- Job: carry ten cables down the swing axis of a large robot, and keep the gears' grease away from them.
- Datum: top face of the gear cover, which turns with the frame. The cover has a 115 mm bore and four M6 on a 140 mm circle.
- Below it, a hollow centre gear with a 120 mm bore turns round the tube at up to about 860 rpm and must not touch it.
- The reducer's floor is fixed and lies 365 mm below the datum. A lip seal for a 115 mm shaft fills its lowest 12 mm.
- The tube turns ±160° in that seal, at up to 45°/s.
- Cables: four of 24 mm, one of 28, four of 8 and one of 6. A rubber grip at the top and a bush at the bottom press into the bore.
- 40 a year.

The tube has to be a shaft for the seal and a smooth pipe for the cables, so it is turned from C45.

The outside is 114.92 mm. It slides into the cover's 115 mm bore and leaves 2.5 mm all round to the spinning gear. The 103 mm bore leaves a 6 mm wall.

A 156 mm flange, 6 mm thick, hangs the tube from the cover by four M6. It is 367 mm long below the flange, so it ends 2 mm past the reducer's floor and the lip runs on full metal.

Only the band under the seal is hardened and ground, since nothing else rubs. The lower end narrows to 109.5 mm over 6 mm, to pass the lip without cutting it. A lip for a 115 mm shaft needs a lead-in that starts 5.5 mm smaller; narrowing by only 1 mm in radius would leave the tip at 112.9 mm, 3.4 mm too big. Full metal starts 4 mm above the reducer's floor, still below the lip. Both ends of the bore are chamfered for the rubber parts and the cables.

The model, in build123d:

```python
"""Swing cable tube."""

from collections import namedtuple
from functools import cache
from build123d import *

PLAY = 0.08  # comes off a spigot that slides into its H7 seat
CLEAR = {3: 3.4, 4: 4.5, 5: 5.5, 6: 6.6, 8: 9, 10: 11, 12: 13.5, 16: 17.5, 20: 22, 30: 33}  # ISO 273
Bolts = namedtuple("Bolts", "pcd count size")
Reducer = namedtuple("Reducer", "od body length front back case carrier output spigot bore ratio")  # front, back: its flange, from the output face
SWING_RV = Reducer(570, 490, 220, 60, 100, Bolts(530, 16, 16), 420, Bolts(310, 16, 16), 220, 170, 115)  # has no main bearings: the slewing ring alone carries the frame
WELL_TOP, GEAR_COVER_T = 125, 20  # the gear cover's underside, over the reducer's output face; the cover's thickness


def on(point, normal, along=(1, 0, 0)):
    """A place on a face, its z pointing out of the metal."""
    return Plane(point, along, normal).location


def level(z, way=1, x=0, y=0):
    return on((x, y, z), (0, 0, way))


def circle(at, bolts, start=None):
    """The places of a bolt circle; it straddles the x axis unless start gives the first angle."""
    step = 360 / bolts.count
    return [at * Rot(0, 0, (step / 2 if start is None else start) + k * step) * Pos(bolts.pcd / 2, 0) for k in range(bolts.count)]


CUT = Mode.SUBTRACT


def outline(points):
    """A polygon through (u, v) or (u, v, corner radius)."""
    with BuildSketch() as sketch:
        Polygon(*[p[:2] for p in points], align=None)
        for u, v, r in (p for p in points if len(p) == 3):
            fillet(sketch.vertices().sort_by_distance((u, v, 0))[0], r)
    return sketch.sketch


def pad(at, w, h, length, corner, edge=0):
    """An oblong boss or core that runs back from the face at."""
    with BuildPart() as body:
        with BuildSketch(Plane(at)):
            RectangleRounded(w, h, corner)
        extrude(amount=-length)
        if edge:
            fillet([e for f in body.faces().filter_by(Plane(at)) for e in f.edges()], edge)
    return body.part


def spun(profile):
    """A body of revolution about z through (radius, z) or (radius, z, corner radius)."""
    with BuildPart() as body:
        revolve(Plane.XZ * outline(profile), Axis.Z)
    return body.part


Seat = namedtuple("Seat", "name at d depth core lead island", defaults=(0, 0, False))  # round; core: what is open already, or stays if island
Flat = namedtuple("Flat", "name at w h depth corner cored", defaults=(10, False))  # cored: only its walls have stock
Drill = namedtuple("Drill", "name at d depth tap thread pitch ream", defaults=(0, 0, 0, False))
Bore = namedtuple("Bore", "name at d depth")  # drilled and ground in line
Spot = namedtuple("Spot", "name at d depth")  # a screw's seat, sunk by a flat-bottomed drill


def cleared(name, at, size, depth):
    return Drill(name, at, CLEAR[size], depth + 1)


def cutter(cut):
    """The metal that one feature takes away."""
    if isinstance(cut, Flat):
        return pad(Location(), cut.w, cut.h, cut.depth, cut.corner)
    r, z = cut.d / 2, -cut.depth
    if isinstance(cut, Seat):
        inner = cut.core / 2 if cut.island else 0
        mouth = [(r + cut.lead, 0), (r, -cut.lead)] if cut.lead else [(r, 0)]
        return spun([(inner, 0), *mouth, (r, z), (inner, z)])
    if isinstance(cut, (Bore, Spot)):
        return spun([(0, 0), (r, 0), (r, z), (0, z)])
    mouth = [(cut.tap / 2, 0), (cut.tap / 2, -cut.thread), (r, -cut.thread)] if cut.tap else [(r, 0)]
    return spun([(0, 0), *mouth, (r, z), (0, z - 0.3 * cut.d)])


def machine(cuts):
    """Takes the features out of the piece that is being built."""
    tools = [(cutter(cut), cut.at) for cut in cuts]
    add([at * tool for tool, places in tools for at in places], mode=CUT)


Turned = namedtuple("Turned", "outside bore", defaults=(0,))


def turned(shape):
    (_, z0), (_, z1), r = shape.outside[0], shape.outside[-1], shape.bore / 2
    return spun(shape.outside + ([(r + 1, z1), (r, z1 - 1), (r, z0 + 1), (r + 1, z0)] if r else [(0, z1), (0, z0)]))


def cable_tube(d, bore, length, flange):
    r = (d - PLAY) / 2
    return Turned([((d - LEAD_IN) / 2, -length), (r, LEAD_IN_L - length), (r, 0), (flange / 2, 0), (flange / 2, TUBE_FLANGE - 1), (flange / 2 - 1, TUBE_FLANGE)], bore)


TUBE_FLANGE = 6
LEAD_IN, LEAD_IN_L = 5.5, 6  # for the seal's lip: how far under the shaft's size the taper starts, and its length
SWING_TUBE_BOLTS = Bolts(140, 4, 6)
SWING_TUBE = cable_tube(115, 103, WELL_TOP + GEAR_COVER_T + SWING_RV.length + 2, 156)
SWING_TUBE_CUTS = [cleared("screw holes", circle(level(TUBE_FLANGE), SWING_TUBE_BOLTS), 6, TUBE_FLANGE)]


@cache
def make_swing_cable_tube():
    with BuildPart() as part:
        add(turned(SWING_TUBE))
        machine(SWING_TUBE_CUTS)
    return part.part


result = make_swing_cable_tube()
```
